A drone weighing up to 1.4 kg sets down on hard floors, partly on a nylon pod under its belly. The pod needs a soft sole.

- The pod's flat underside is 33 mm wide and 43 mm long. The two corners at its rear end are cut off by 3 mm at 45°.
- With the aircraft standing on its other feet, 2 mm remain between pod and floor.
- A hard landing can put 41 N on it.
- It must not peel when the aircraft slides on landing.
- Wet floors, -29 to +49 °C.
- Quantity: 300 a year.

The 2 mm gap sets the thickness, so the sole touches the floor together with the other feet. I cut it from foam sheet by laser, which needs no die for 300 pieces.

The outline follows the pod but stays 1 mm inside it all round: 31 x 41 mm, with the two rear corners cut by 2.5 mm. That keeps the glued edge under the nylon, where a sliding landing is less likely to catch and lift it.

The area is about 1,265 mm², so 41 N presses with 32 kPa. How far the foam settles under that, and how the glue holds on wet floors, is to be tested.

CAD program (CadQuery, mm):

```python
"""Speaker pad. The sole of the speaker's pod."""

import cadquery as cq

CHIN_X = 16.5
POD_Y = (18, 61)
POD_CHAMFER = 3
SPEAKER_PAD_T, SPEAKER_PAD_INSET = 2, 1

pad = (
    cq.Workplane("XY")
    .center(0, sum(POD_Y) / 2)
    .rect(2 * (CHIN_X - SPEAKER_PAD_INSET), POD_Y[1] - POD_Y[0] - 2 * SPEAKER_PAD_INSET)
    .extrude(SPEAKER_PAD_T)
    .edges("|Z")
    .edges("<Y")
    .chamfer(POD_CHAMFER - SPEAKER_PAD_INSET / 2)
)

result = pad
```
